This is the body of a pneumatic three-jaw gripper, 600 a year, exposed to coolant. Heights count from the robot's face: a base cover reaches z = 8, and through it go three M10 screws on a 97 mm circle, midway between the jaws, and two 6 mm dowels 96 mm apart. Inside, an 84 mm piston at 8 bar lifts its rim's top from z = 16.7 by 22 mm to a stop, with a 66 mm dish 4.1 deep and a 25 mm hub 5.9 deep; its 16 mm rod carries a 59.6 mm wedge, lowest at z = 37.6, guided on three flats 21.5 mm from the axis, while three jaws, 27.6 wide with soles at z = 43.6 and heels down to 40.9, slide 13 mm between 30° rails, 13.6 high, centred at z = 55.5, backs 16.2 from the jaw's middle, each jaw bringing 171 Nm over 38 mm of rail.

Pressure below and bending jaws above ask for a light, strong, one-piece body: 7075-T6, turned, then milled, and hard anodised against wear and coolant.

The cylinder's ceiling steps down into the piston's dish with 0.2 mm to spare. That leaves a 2.5 mm partition under the wedge and keeps the body low.

The arms are 64 mm wide, with 15.8 mm of wall behind each rail groove. A moment of 171 Nm makes a couple of 6.7 kN over 38 mm. Half goes to each rail. Where the jaw lifts, 3.35 kN pulls the rail upward, 11.5 mm inside the wall's middle, and the 30° flank turns 1.9 kN outward, 9.4 mm above the wall's root. Together they bend the root with 57 Nm: 55 MPa over half the engaged length, 18 mm thick, and with 10 MPa of plain tension about 65 MPa. Sharp roots would multiply that, so they are rounded: R2 in the heels' ways, R0.5 along the channel floors and R1.2 at the top of the bore.

Wedge flats and rail grooves are milled in one set-up, because together they place the grip centre.

The model, in CadQuery:

```python
"""Housing."""

import math
import cadquery as cq

ARMS = (90, 210, 330)
GROOVE_VALLEY, PORT_VALLEY, PURGE_VALLEY = VALLEYS = (270, 150, 30)
LIFT = 22  # stroke of the piston
EDGE = 0.3  # lead-in chamfer on small seats
DRILL_POINT = 118
BODY_D = 114
BASE_T = 8
ARM_Z, LEDGE_Z, TOP_Z = 34, 47.5, 70
ARM_W, ARM_TIP, ARM_CORNER = 64, 77.5, 6
VALLEY_R, ROOT_R = 15, 10.5
CHANNEL_W, FLOOR_Z = 28, 43.3  # the edges of channels and guide are broken 0.3 for the wedge, the jaws and their seals
GROOVE_ANGLE, GROOVE_AT, GROOVE_D, GROOVE_MOUTH = 13, 52, 8.4, 6.5  # C-slots; a 4 mm magnetic switch needs an adapter in them
BORE_D, BORE_LEAD = 84, 0.7
ROD_CLEAR = 16.3
ROD_SEAL_D = 20
ROD_GROOVE_W = 2.65
ROD_LIP = 0.8
GUIDE_AT = 21.5  # the three flats between the channels, on which the wedge slides
WELL_Z, WELL_D, WELL_CORNER = 37.3, 60.6, 4.5  # room for the wedge's heads
HEEL_WAY_Z, HEEL_WAY_END = 40.7, 51.5  # room for the jaws' heels
FLOOR_R, HEEL_WAY_R, CEILING_R = 0.5, 2, 1.2  # roots of the channel walls and of the bore, which every grip bends
DROP_D, BOSS_D, DROP_ROOM = 65, 24, 0.2  # under the well and the rod seal the ceiling steps down into the piston
SPIGOT_H = 2.9
PISTON_Z = BASE_T + SPIGOT_H
PISTON_LAND = 0.8
PISTON_GROOVE_W = 3
RING_SEAT_W = 2
PISTON_T = PISTON_LAND + PISTON_GROOVE_W + RING_SEAT_W
DISH_DEEP = 4.1
HUB_DEEP = 5.9
CEILING_Z = PISTON_Z + PISTON_T + LIFT
DROP_Z, BOSS_Z = CEILING_Z - DISH_DEEP + DROP_ROOM, CEILING_Z - HUB_DEEP + DROP_ROOM
RAIL_Z = 55.5
RAIL_H = 13.6
RAIL_BACK = 16.2
RAIL_START = 24
RAIL_RUN_OUT = 12.5
RAIL_CHAMFER = 0.4
RAIL_SCREWS = (39.2, 55.4)
SENSOR_AT, SENSOR_D = 59.3, 4.2  # for a smooth 4 mm inductive sensor of 1.5 mm range, 0.9 under a steel flag that the jaw carries
HOLDER_D = 5.5
HOLDER_L = 8
HOLDER_SUNK = 0.1
CLAMP_Z, CLAMP_SIDES = 38.3, (-1, -1, 1)
COVER_SCREW_AT = 26
MOUNT_PCD, DOWEL_SPAN = 97, 96  # robot flange: 3 x M10 or M8 from above, and 2 dowels 6 H7
MOUNT_SEAT_Z = 41
TOP_HOLE_AT, END_HOLE_Y, END_HOLE_Z = (49.5, 20.5), 20.3, 43.9
ATTACH_AT = (26, 7)
BASE_SCREW_AT, BASE_SCREW_ANGLE = 49.5, 15
PORT_ANGLE, PORT_Z, PASSAGE_AT = 15, 21.5, 48.5
PORT_A, PORT_B = PORT_VALLEY + PORT_ANGLE, PORT_VALLEY - PORT_ANGLE
CROSS_A_Z = 41.5
INLET_AT = 37
PURGE_Z, PURGE_ANGLE, PURGE_OUT = 42, 6, 2  # the purge air passes beside the wedge's guide; its depths count from outside the skin


class Drilling:
    """A hole: drill and depth, with its thread (size, pitch, depth), flat counterbore or wider drilled entry (size, depth) and the width of its 90 degree mouth."""

    def __init__(self, d, depth, thread=None, counterbore=None, mouth=0, flat=False, entry=None):
        self.d = d
        self.depth = depth
        self.thread = thread
        self.counterbore = counterbore
        self.mouth = mouth
        self.flat = flat
        self.entry = entry


TOP_HOLE = Drilling(3.3, 8, (4, 0.7, 6), mouth=5.3)
END_HOLE = Drilling(3.3, 10, (4, 0.7, 8), mouth=4.5)
COVER_THREAD = Drilling(3.3, 12, (4, 0.7, 10), mouth=6.2)
ATTACH_HOLE = Drilling(4, 6, mouth=4.6)
RAIL_SCREW_HOLE = Drilling(6.6, 17, counterbore=(10.5, 6.2))
MOUNT_THREAD = Drilling(8.5, 34, (10, 1.5, 20), mouth=10.4)
MOUNT_SEAT = Drilling(13.5, LEDGE_Z - MOUNT_SEAT_Z, flat=True)  # for an ISO 4762 M8 head
DOWEL_HOLE = Drilling(6, 20, mouth=6.6)
BASE_THREAD = Drilling(4.2, 13, (5, 0.8, 10), mouth=5.4)
PASSAGE_A = Drilling(4.5, 34, counterbore=(8, 1.15))
PASSAGE_B = Drilling(4.5, 14, counterbore=(8, 1.15))
SENSOR_SEAT = Drilling(SENSOR_D, FLOOR_Z - ARM_Z + 0.3, counterbore=(HOLDER_D, HOLDER_L + HOLDER_SUNK))
INLET = Drilling(4, 3.5)
SIDE_PORT = Drilling(8.8, 10.1, (9.73, 0.907, 8.7), (16, 0.7))  # G1/8
CROSS_A = Drilling(3.3, 21, (4, 0.7, 6))
PURGE_PORT, PURGE_WAY = Drilling(4.2, 12, (5, 0.8, 9), (10, 3.1)), Drilling(4, 36.5)
CLAMP_HOLE = Drilling(3.3, 32.8, (4, 0.7, 31.7), entry=(4.5, 18))
Z = cq.Vector(0, 0, 1)


def tan(angle):
    return math.tan(math.radians(angle))


def turned(angle, x, y=0, z=0):
    """A point or direction, turned about the gripper's axis."""
    c, s = math.cos(math.radians(angle)), math.sin(math.radians(angle))
    return cq.Vector(x * c - y * s, x * s + y * c, z)


def cutter(hole):
    """The room of a hole that starts at the origin and runs along +z."""
    steps = [(hole.d, hole.depth)]
    if hole.thread:
        steps = [(hole.thread[0], hole.thread[2])] + steps
    if hole.counterbore:
        steps = [hole.counterbore] + steps
    first = steps[0][0] / 2
    points, z = [(0, 0)], 0
    if hole.mouth:
        points.append((hole.mouth / 2, 0))
        z = hole.mouth / 2 - first
    for d, depth in steps:
        if depth > z:
            points += [(d / 2, z), (d / 2, depth)]
            z = depth
    points.append((0, z if hole.flat else z + hole.d / 2 / tan(DRILL_POINT / 2)))
    return revolved(points).union(cutter(Drilling(*hole.entry))) if hole.entry else revolved(points)


def revolved(points):
    """A round body from its half section, as (radius, z)."""
    return cq.Workplane("XZ").polyline(points).close().revolve(360, (0, 0, 0), (0, 1, 0))


def drill(body, *patterns):
    """Cuts patterns, each a hole and its (point, direction) pairs, from the body."""
    for hole, places in patterns:
        tool = cutter(hole).val()
        for at, way in places:
            body = body.cut(cq.Workplane(obj=tool.moved(cq.Location(cq.Plane(origin=at, normal=way)))))
    return body


def radial(angle, z):
    return turned(angle, BODY_D / 2, 0, z), turned(angle, -1)


def flank(arm, side, x, z):
    return turned(arm, x, side * ARM_W / 2, z), turned(arm, 0, -side)


GROOVES = [GROOVE_VALLEY + side * GROOVE_ANGLE for side in (-1, 1)]
MOUNTS = [turned(a, MOUNT_PCD / 2) for a in VALLEYS]
DOWELS = [turned(PORT_VALLEY + side * 90, DOWEL_SPAN / 2) for side in (-1, 1)]
BASE_SCREWS = [turned(a + side * BASE_SCREW_ANGLE, BASE_SCREW_AT) for a in ARMS for side in (-1, 1)]
PASSAGES = [turned(a, PASSAGE_AT) for a in (PORT_A, PORT_B)]
COVER_SCREWS = [turned(a, COVER_SCREW_AT) for a in VALLEYS]
SENSORS = [turned(a, SENSOR_AT) for a in ARMS]
RAIL_SCREW_PLACES = [flank(a, side, x, RAIL_Z) for a in ARMS for side in (-1, 1) for x in RAIL_SCREWS]
CLAMP_PLACES = [flank(a, side, SENSOR_AT, CLAMP_Z) for a, side in zip(ARMS, CLAMP_SIDES)]
TOP_HOLES = [turned(a, TOP_HOLE_AT[0], side * TOP_HOLE_AT[1]) for a in ARMS for side in (-1, 1)]
ATTACHMENTS = [turned(a, ATTACH_AT[0], side * ATTACH_AT[1]) for a, side in ((GROOVE_VALLEY, 1), (PORT_VALLEY, -1))]
PURGE_IN = turned(PURGE_VALLEY + PURGE_ANGLE, -1)
PURGE_PLACE = turned(PURGE_VALLEY + PORT_ANGLE, BODY_D / 2, 0, PURGE_Z) - PURGE_IN * PURGE_OUT, PURGE_IN
HOUSING_SIDE_HOLES = [
    (END_HOLE, [(turned(a, ARM_TIP, side * END_HOLE_Y, END_HOLE_Z), turned(a, -1)) for a in ARMS for side in (-1, 1)]),
    (CLAMP_HOLE, CLAMP_PLACES),
    (CROSS_A, [radial(PORT_A, CROSS_A_Z)]),
    (PURGE_WAY, [PURGE_PLACE]),
]


def upward(points, z):
    return [(p + Z * z, Z) for p in points]


def downward(points, z):
    return [(p + Z * z, -Z) for p in points]


def spun(body, angle):
    """A body, turned about the gripper's axis."""
    return body.rotate((0, 0, 0), (0, 0, 1), angle)


def on_arms(body):
    """A body along x, repeated on the three arms."""
    first, second, third = [spun(body, arm) for arm in ARMS]
    return first.union(second).union(third)


def corners_at(body, radius):
    """The upright edges at a distance from the gripper's axis."""
    return body.edges("|Z").filter(lambda e: abs(math.hypot(e.Center().x, e.Center().y) - radius) < 0.01)


def star(with_cylinder, height):
    """The three arms: above the ledge by themselves, below it blended into the cylinder."""
    body = on_arms(cq.Workplane("XY").box(ARM_TIP, ARM_W, height, centered=(False, True, False)))
    if with_cylinder:
        body = body.union(cq.Workplane("XY").circle(BODY_D / 2).extrude(height))
        body = corners_at(body, BODY_D / 2).fillet(ROOT_R)
    else:
        body = corners_at(body, ARM_W / math.sqrt(3)).fillet(VALLEY_R)
    return corners_at(body, math.hypot(ARM_TIP, ARM_W / 2)).fillet(ARM_CORNER)


def well(height):
    """The wedge's guide, and the three channels as far as its heads reach."""
    body = on_arms(cq.Workplane("XY").box(WELL_D, CHANNEL_W, height, centered=(False, True, False)))
    guide = cq.Workplane("XY").polygon(3, 4 * GUIDE_AT).extrude(height)
    body = body.union(spun(guide, ARMS[0])).intersect(cq.Workplane("XY").circle(WELL_D / 2).extrude(height))
    return corners_at(body, WELL_D / 2).fillet(WELL_CORNER)


def jaw_room():
    """One channel along x, with the deeper way of its jaw's heel."""
    way = (
        cq.Workplane("XY", origin=(0, 0, HEEL_WAY_Z))
        .box(HEEL_WAY_END, CHANNEL_W, TOP_Z - HEEL_WAY_Z, centered=(False, True, False))
        .edges("|Z").fillet(WELL_CORNER)
        .faces("<Z").edges().fillet(HEEL_WAY_R)
    )
    return (
        cq.Workplane("XY", origin=(0, 0, FLOOR_Z))
        .box(ARM_TIP, CHANNEL_W, TOP_Z - FLOOR_Z, centered=(False, True, False))
        .faces("<Z").edges("|X").fillet(FLOOR_R)
        .union(way)
    )


ROD_GROOVE_Z = BOSS_Z + ROD_LIP
RAIL_GROOVE_END = RAIL_START + RAIL_CHAMFER

housing = (
    cq.Workplane("XY", origin=(0, 0, BASE_T)).circle(BODY_D / 2).extrude(ARM_Z - BASE_T)
    .union(star(True, LEDGE_Z - ARM_Z).translate((0, 0, ARM_Z)))
    .union(star(False, TOP_Z - LEDGE_Z).translate((0, 0, LEDGE_Z)))
)

# Room for the wedge's heads, and the wedge's guide
housing = housing.cut(well(TOP_Z - WELL_Z).translate((0, 0, WELL_Z)))

# Jaw channels with their rail grooves
channel = jaw_room()
for arm in ARMS:
    housing = housing.cut(spun(channel, arm))
rail_groove = (
    cq.Workplane("XY")
    .box(2 * ARM_TIP, 2 * RAIL_BACK, RAIL_H, centered=(False, True, True))
    .edges("|Z").fillet(RAIL_RUN_OUT)
    .translate((RAIL_GROOVE_END - RAIL_RUN_OUT, 0, RAIL_Z))
)
for arm in ARMS:
    housing = housing.cut(spun(rail_groove, arm))

# Cylinder bore with its stepped ceiling, rod hole and seal groove
bore, clear, groove = BORE_D / 2, ROD_CLEAR / 2, ROD_SEAL_D / 2
cylinder = (
    cq.Workplane("XZ")
    .moveTo(0, BASE_T)
    .lineTo(bore + BORE_LEAD * tan(30), BASE_T)
    .lineTo(bore, BASE_T + BORE_LEAD)
    .lineTo(bore, CEILING_Z - CEILING_R)
    .tangentArcPoint((bore - CEILING_R, CEILING_Z), relative=False)
    .lineTo(DROP_D / 2, CEILING_Z)
    .lineTo(DROP_D / 2, DROP_Z)
    .lineTo(BOSS_D / 2, DROP_Z)
    .lineTo(BOSS_D / 2, BOSS_Z)
    .lineTo(clear, BOSS_Z)
    .lineTo(clear, ROD_GROOVE_Z)
    .lineTo(groove, ROD_GROOVE_Z)
    .lineTo(groove, ROD_GROOVE_Z + ROD_GROOVE_W)
    .lineTo(clear, ROD_GROOVE_Z + ROD_GROOVE_W)
    .lineTo(clear, WELL_Z - EDGE)
    .lineTo(clear + EDGE, WELL_Z)
    .lineTo(0, WELL_Z)
    .close()
    .revolve(360, (0, 0, 0), (0, 1, 0))
)
housing = housing.cut(cylinder)

# C-slots for the magnetic switches
slot = (
    cq.Workplane("XY", origin=(GROOVE_AT, 0, BASE_T))
    .circle(GROOVE_D / 2)
    .extrude(LEDGE_Z - BASE_T)
    .union(
        cq.Workplane("XY", origin=(GROOVE_AT, 0, BASE_T))
        .box(GROOVE_D, GROOVE_MOUTH, LEDGE_Z - BASE_T, centered=(False, True, False))
    )
)
for a in GROOVES:
    housing = housing.cut(spun(slot, a))

housing = drill(
    housing,
    (MOUNT_THREAD, upward(MOUNTS, BASE_T)), (DOWEL_HOLE, upward(DOWELS, BASE_T)), (BASE_THREAD, upward(BASE_SCREWS, BASE_T)),
    (PASSAGE_A, upward(PASSAGES[:1], BASE_T)), (PASSAGE_B, upward(PASSAGES[1:], BASE_T)), (INLET, upward([turned(PORT_A, INLET_AT)], CEILING_Z)),
)
housing = drill(
    housing,
    (MOUNT_SEAT, downward(MOUNTS, LEDGE_Z)), (SENSOR_SEAT, downward(SENSORS, FLOOR_Z)), (TOP_HOLE, downward(TOP_HOLES, TOP_Z)),
    (COVER_THREAD, downward(COVER_SCREWS, TOP_Z)), (ATTACH_HOLE, downward(ATTACHMENTS, TOP_Z)),
)
housing = drill(
    housing,
    (RAIL_SCREW_HOLE, RAIL_SCREW_PLACES), (SIDE_PORT, [radial(a, PORT_Z) for a in (PORT_A, PORT_B)]), (PURGE_PORT, [PURGE_PLACE]),
    *HOUSING_SIDE_HOLES,
)

result = housing
```
